Glaze the front of a model submersible's cab from the inside. Heights are above the keel.

The cab's front wall is half a round tube, 30 mm in inside radius, whose axis leans back 19 degrees. Its window opening runs from height 177 to 218. At the sides it ends about 4 mm ahead of the tube's axis at the sill and 6 mm ahead at the top. Above 221 the roof's inner corner starts to curve in; below, the deck lies at about 168. The pane is bonded to the wall around the opening.

It must be clear. Water stands on both sides, so there is no pressure, only handling and sun. Five a year.

Seen along its leaning axis the wall is a true cylinder, so the pane can be flat sheet bent one way. I use 1 mm acrylic, which is clear and stands the sun. The blank is laser-cut, with curved upper and lower edges that come out level once it is bent.

The outer radius is 30, to lie against the wall. Bent cold, the sheet would keep a strain of 0.5 / 29.5 = 1.7%, about 50 MPa, and would craze or spring off its bond. So it is bent hot over a round form.

It reaches from height 173 to 221: a 4 mm lap under the sill and 3 mm above the opening, stopping where the roof's corner begins. At the sides it runs a full half turn, to the axis, and so laps the wall by 4 to 6 mm.

CAD program (build123d, mm):

```python
"""Windscreen. Half a tube about z, which is the leaning axis of the cab's front; the origin lies on it, 160 above the keel.

The ends are cut level as the pane stands in the boat, 19 degrees off square to z, just below the sill and just above the opening.
"""

from math import cos, radians
from build123d import *

CAB_W = 64
CAB_WALL = 2
ROOF_Z = 229
CAB_FOOT = (160, 181, 451)  # height, front and back of the section below the deck
CAB_RAKE = 19
SCREEN_T, SCREEN_Z = 1, (173, 221)
FAR = 1000  # beyond the boat
SCREEN_R = CAB_W / 2 - CAB_WALL
SCREEN = Location((CAB_FOOT[1] + CAB_W / 2 / cos(radians(CAB_RAKE)), 0, CAB_FOOT[0]), (0, CAB_RAKE, 0))  # the axis of the cab's round front

with BuildPart() as screen:
    Cylinder(SCREEN_R, 2 * (ROOF_Z - CAB_FOOT[0]) + CAB_W)
    Cylinder(SCREEN_R - SCREEN_T, FAR, mode=Mode.SUBTRACT)
    split(bisect_by=Plane.YZ, keep=Keep.BOTTOM)
    for z, keep in zip(SCREEN_Z, (Keep.TOP, Keep.BOTTOM)):
        split(bisect_by=Plane(SCREEN.inverse() * Pos(0, 0, z)), keep=keep)

result = screen.part
```
